This is the upper shell of a robot's hand-held pendant, 14 mm high above the parting, and it meets a lower shell of the same outline. In mm, with corner radii, that outline runs (-46, -92, 10), (46, -92, 10), (46, 20, 10), (96, 34, 24), (96, 86, 24), (54, 106, 20), (-52, 106, 12), (-52, 44, 20), (-46, 34, 20). From below come four 2.9 x 9.5 tapping screws at (±35, -81), (-41, 95) and (46, 95), whose heads bear 3 mm under the parting. On top lie a stick-on keypad, 72 x 86 x 1, centred at (0, -12), with a flat tail going inside at (16, -44) and keys of 13 x 12 in four columns 16.5 apart and five rows 16 apart about its middle, and a display with a 56 x 36 face at (0, 72), fixed from inside. A 16 mm stop switch sits at (70, 60). It gets dropped and handled with oily gloves. 200 a year.

The outline is irregular, and the inside needs screw posts, so I mould the shell in ABS, which takes knocks. Everything lies along the direction in which the mould opens, so the tool needs no slides.

Side walls are 2.5 mm with 1.5° of draft, and the top is 2.8 mm. The keypad lies in a recess 1 mm deep, which protects its edge from being peeled up and still leaves 1.8 mm of plastic. A 26 x 3 mm slot lets its tail through. At y = -44, where the brief has the tail, this slot would run under the middles of two keys in the lowest row, which need plastic behind them to switch surely. So it lies 8 mm further up, at y = -36, in the 4 mm between two rows of keys, and clears both rows by 0.5 mm. The keypad must be ordered with its tail there. The display's window has 0.5 mm of play all round, and the stop switch gets a 16.3 mm hole.

Four posts, 6 mm across at the parting, run up into the top. Each has a tapered hole, 2.2 mm at its end and 10 mm deep; the screw reaches 6.5 mm into it and cuts its own thread. The outer top edge is rounded to 4 mm for the hand. Inside, a 1.5 mm cove keeps the wall even there and removes a sharp corner where a drop would start a crack.

The model, in build123d:

```python
"""Pendant cover."""

import math
from build123d import *

Z = Vector(0, 0, 1)
CUT = Mode.SUBTRACT
DRAFT = 1.5
PENDANT_PLAN = [(-46, -92, 10), (46, -92, 10), (46, 20, 10), (96, 34, 24), (96, 86, 24), (54, 106, 20), (-52, 106, 12), (-52, 44, 20), (-46, 34, 20)]
PENDANT_SPLIT = 28
PENDANT_H = 42
PENDANT_WALL = 2.5
PENDANT_TOP_T = 2.8
PENDANT_COVE, PENDANT_EDGE = 1.5, 4  # radii inside and outside, where walls meet floor and top
PENDANT_SCREWS = [(-35, -81), (35, -81), (-41, 95), (46, 95)]
PENDANT_PLUGS = {"cord": (-10, -43), "keypad": (16, -38), "display": (-6, 43), "stop": (13, 43)}
KEYPAD = (72, 86)
KEYPAD_Y = -12
DISPLAY = (56, 36)
DISPLAY_Y = 72
BUTTON_AT = (70, 60)


def outline(points):
    """A closed sketch through points (u, v) or (u, v, corner radius)."""
    flat = [p[:2] for p in points]
    if sum(a[0] * b[1] - a[1] * b[0] for a, b in zip(flat, flat[1:] + flat[:1])) < 0:
        flat.reverse()
    with BuildSketch() as sketch:
        Polygon(*flat, align=None)
        for u, v, *radius in points:
            if radius and radius[0]:
                fillet(sketch.vertices().sort_by_distance((u, v, 0))[0], radius[0])
    return sketch.sketch


def oblong(u, v, radius=0):
    return [(u[0], v[0], radius), (u[1], v[0], radius), (u[1], v[1], radius), (u[0], v[1], radius)]


def span(half, middle=0):
    return middle - half, middle + half


def pad(plane, points, start, end, mode=Mode.ADD, draft=0):
    """Extrudes an outline along the plane's normal."""
    face = plane.offset(start) * outline(points).face()
    if end < start:
        face = -face
    extrude(face, abs(end - start), taper=draft, mode=mode)


def block(x, y, z, mode=Mode.ADD, radius=0):
    pad(Plane.XY, oblong(x, y, radius), *z, mode)


def turn(profile, plane=Plane.XY, mode=Mode.ADD):
    """Revolves (radius, height) points about the plane's normal."""
    revolve(plane * (Plane.XZ * outline(profile)), Axis(plane.origin, plane.z_dir), mode=mode)


def rod(d, start, end, plane=Plane.XY, mode=Mode.ADD, bore=0):
    turn(oblong((bore / 2, d / 2), (start, end)), plane, mode)


def pendant_shell(inset, start, end):
    """The pendant's plan, so far inside its outline at the parting, with draft."""
    plan = offset(outline(PENDANT_PLAN), -inset, mode=Mode.PRIVATE) if inset else outline(PENDANT_PLAN)
    return Solid.extrude_taper(Pos(0, 0, start) * (plan.face() if end > start else -plan.face()), Z * (end - start), DRAFT)


def boss(at, d, tip, root, mode=Mode.ADD):
    """A moulded post or a core pin, d across at its tip."""
    turn([(0, tip), (d / 2, tip), (d / 2 + abs(root - tip) * math.tan(math.radians(0.6)), root), (0, root)], Plane((*at, 0)), mode)


def pendant_room(rim, floor):
    """A shell's hollow, with a cove all round its floor."""
    with BuildPart() as room:
        add(pendant_shell(PENDANT_WALL, rim, floor))
        fillet(room.edges().filter_by_position(Axis.Z, *span(0.1, floor)), PENDANT_COVE)
    return room.part


def cover_room():
    return pendant_room(0, PENDANT_H - PENDANT_SPLIT - PENDANT_TOP_T)


h = PENDANT_H - PENDANT_SPLIT
with BuildPart() as part:
    add(pendant_shell(0, 0, h))
    fillet(part.edges().group_by(Axis.Z)[-1], PENDANT_EDGE)
    add(cover_room(), mode=CUT)
    for at in PENDANT_SCREWS:
        boss(at, 6, 0, h - 2)
        boss(at, 2.2, 10, 0, CUT)
    block(span(KEYPAD[0] / 2 + 0.4), span(KEYPAD[1] / 2 + 0.4, KEYPAD_Y), (h - 1, h), CUT, 3)
    block(span(13, PENDANT_PLUGS["keypad"][0]), span(1.5, KEYPAD_Y - 24), (0, h), CUT, 1)  # for the keypad's tail, between two rows of keys
    block(span(DISPLAY[0] / 2 + 0.5), span(DISPLAY[1] / 2 + 0.5, DISPLAY_Y), (0, h), CUT, 1)
    rod(16.3, 0, h, Plane((*BUTTON_AT, 0)), CUT)

result = part.part
```
